Between the two front track drums of an inspection robot sits a forward camera, and it needs a holder. Take the front axle as the datum: u forward, v up.

- It mounts on the frame's spine, an 8 mm plate whose front edge is at u 38, with 3.4 mm holes at u 33, v −15 and 19.
- Camera: 12 mm across, 14 mm long, axis at v 13, looking forward, its back at u 45. A 2.5 mm lead leaves the back and must go out sideways.
- On each side of the spine, the round eye of a belt tensioner surrounds the axle, 31 mm in radius. It turns about the axle when the belt is tightened.
- Drum flanges turn 14 mm to each side of the spine's middle.
- A sensor guard begins at v 30.
- The belts' lugs reach 75.8 mm radius, and should meet walls before the holder does.
- Spray and grit. Ten a year.

A slot, a round pocket, a cross hole and nut traps in one small block would take several set-ups on a mill. For ten a year I print it in PA12 powder, with no tooling.

It is 24 mm wide, which leaves 2 mm to each drum flange. An 8.3 mm slot straddles the spine up to its front edge. Two M3 screws clamp it, with heads and nuts sunk 3.5 mm into the cheeks so that nothing reaches the drums. The back is hollowed to 31.5 mm radius, 0.5 mm clear of the tensioners' eyes.

The camera is glued into a 12.3 mm pocket that starts at u 40. The 5 mm behind it lets the lead bend into a 4.4 mm cross hole. The foremost point is at 68 mm, about 8 mm inside the lugs, so the belts touch a wall first.

The model, in FreeCAD:

```python
"""Nose. Camera holder on the spine's front edge. x points forward, y up."""

import math

import FreeCAD as App
import Part
from FreeCAD import Vector

CLEARANCE = {3: 3.4, 4: 4.5, 5: 5.5}
PRINT_PLAY = 0.3  # across a sintered socket
FRAME_R = 58  # half the height of the robot's frame; here it only makes cuts long enough
SPINE_T = 8
YOKE_EYE_R = 31
YOKE_PLAY = 0.5
NOSE_W = 24
NOSE_OUTLINE = ((28, -23), (59, -23), (68, 2), (51, 27), (28, 27))
NOSE_SEAT, NOSE_SCREWS, NOSE_RECESS = 38, ((33, -15), (33, 19)), 3.5
NOSE_CAMERA_V, NOSE_CAMERA_U = 13, 40
CAMERA_D = 12


def on_level(z, points):
    return [Vector(x, y, z) for x, y in points]


def prism(points, height):
    """A closed outline, extruded upwards."""
    return Part.Face(Part.makePolygon(points + points[:1])).extrude(Vector(0, 0, height))


bottom = -NOSE_W / 2

nose = prism(on_level(bottom, NOSE_OUTLINE), NOSE_W)
nose = nose.cut(Part.makeCylinder(YOKE_EYE_R + YOKE_PLAY, NOSE_W + 2, Vector(0, 0, bottom - 1)))

# the three upright edges at the front
front = [e for e in nose.Edges if abs(e.CenterOfMass.z) < 1e-3 and e.CenterOfMass.x > NOSE_SEAT]
nose = nose.makeFillet(2, front)

slot = SPINE_T + PRINT_PLAY
cuts = [
    Part.makeBox(NOSE_SEAT, 4 * FRAME_R, slot, Vector(0, -2 * FRAME_R, -slot / 2)),
    Part.makeCylinder((CAMERA_D + PRINT_PLAY) / 2, FRAME_R, Vector(NOSE_CAMERA_U, NOSE_CAMERA_V, 0), Vector(1, 0, 0)),
    Part.makeCylinder(2.2, NOSE_W + 2, Vector(NOSE_CAMERA_U + 3, NOSE_CAMERA_V, bottom - 1)),
]
for x, y in NOSE_SCREWS:
    cuts.append(Part.makeCylinder(CLEARANCE[3] / 2, NOSE_W + 2, Vector(x, y, bottom - 1)))
    cuts.append(Part.makeCylinder(3.1, NOSE_RECESS + 1, Vector(x, y, NOSE_W / 2 - NOSE_RECESS)))
    # nut pocket, 2.9 from its centre to a flat
    r = 2.9 / math.cos(math.pi / 6)
    corners = [(x + r * math.cos(i * math.pi / 3), y + r * math.sin(i * math.pi / 3)) for i in range(6)]
    cuts.append(prism(on_level(bottom - 1, corners), NOSE_RECESS + 1))

for tool in cuts:
    nose = nose.cut(tool)

result = nose.removeSplitter()
Part.show(result)
```
